A phase or neutral contact for a 16 A test plug; four go in each plug, so 20,000 a year. Heights start at the underside of the plug's plastic floor.

- Outlet: a sprung sleeve grips a 5 mm pin that ends at height 38.5.
- Floor: 2.5 mm thick, hole 5.2 mm.
- Chamber below it: bore 9.2 mm, 18.3 deep, closed by a plate with a 6 mm wire hole. A slot about 3.3 mm wide runs 8.2 mm up one side from the open end.
- Wire: 2.5 mm², with a ferrule 2.5 mm wide and 12 long, of which 2 mm stays outside. It is fixed by hand through the slot, without heat.
- Push and pull of 40 N each; the pin must not fall out or turn.
- Low contact resistance, in dry indoor air.

Brass C360 conducts well and cuts freely, so the pin is turned from bar, drilled, cross-tapped and then nickel plated for a lasting contact face.

The 9 mm tail does three jobs. Its shoulder takes the pull under the floor, at 40 N on 32 mm², or 1.3 MPa. Its end takes the push on the plate. And it leaves 3 mm of wall beside the 3 mm wire bore, enough for six turns of an M3 thread.

The bore is 11 mm deep for the 10 mm of ferrule inside. The cross hole lies 6 mm from the end, so a headless screw driven through the slot presses the ferrule near its middle. That screw stays in the slot and stops the pin turning.

At 18 mm the tail has 0.3 mm of end float, so the pin can settle in its sleeve. The tip tapers over 2 mm and is rounded to find the sleeve easily.

CAD program (FreeCAD, mm):

```python
"""Pin. The shoulder is at z = 0; the tail has a bore for the wire and an M3 cross hole."""

import FreeCAD as App
import Part
from FreeCAD import Vector

DRILL_POINT = 0.3  # of a drill's diameter
PIN_D = 5
PIN_L = 36
TIP_L, TIP_TAPER, TIP_R = 2, 0.5, 1.5
TAIL_D, TAIL_L, TAIL_CHAMFER = 9, 18, 0.4
WIRE_BORE = 3
WIRE_DEPTH = 11
TERMINAL_D = 3
TERMINAL_AT = 6
TAP_DEPTH, TAP_DRILL, TAP_DRILL_DEPTH = 4.8, 2.5, 5.6  # they end in the wire bore, whose far wall backs the ferrule
FLOOR_T = 2.5


def turned(*outline):
    """A body of revolution about z from (radius, height) corners."""
    points = [Vector(radius, 0, height) for radius, height in outline]
    face = Part.Face(Part.makePolygon(points + points[:1]))
    return face.revolve(Vector(0, 0, 0), Vector(0, 0, 1), 360)


diameter = PIN_D
length = PIN_L

r, tail_r, tip = diameter / 2, TAIL_D / 2, FLOOR_T + length
pin = turned(
    (0, tip), (r - TIP_TAPER, tip), (r, tip - TIP_L), (r, 0),
    (tail_r - TAIL_CHAMFER, 0), (tail_r, -TAIL_CHAMFER),
    (tail_r, TAIL_CHAMFER - TAIL_L), (tail_r - TAIL_CHAMFER, -TAIL_L),
    (WIRE_BORE / 2, -TAIL_L), (WIRE_BORE / 2, WIRE_DEPTH - TAIL_L),
    (0, WIRE_DEPTH - TAIL_L + WIRE_BORE * DRILL_POINT),
)
tip_edges = [e for e in pin.Edges if all(v.Z > tip - 0.01 for v in e.Vertexes)]
pin = pin.makeFillet(TIP_R, tip_edges)

terminal = Vector(tail_r, 0, TERMINAL_AT - TAIL_L)
cross_hole = Part.makeCylinder(TERMINAL_D / 2, TAP_DEPTH, terminal, Vector(-1, 0, 0))
tap_drill = (
    turned((0, 0), (TAP_DRILL / 2, 0), (TAP_DRILL / 2, -TAP_DRILL_DEPTH), (0, -TAP_DRILL_DEPTH - TAP_DRILL * DRILL_POINT))
    .rotated(Vector(0, 0, 0), Vector(0, 1, 0), 90)
    .translated(terminal)
)

result = pin.cut(cross_hole).cut(tap_drill)
Part.show(result)
```
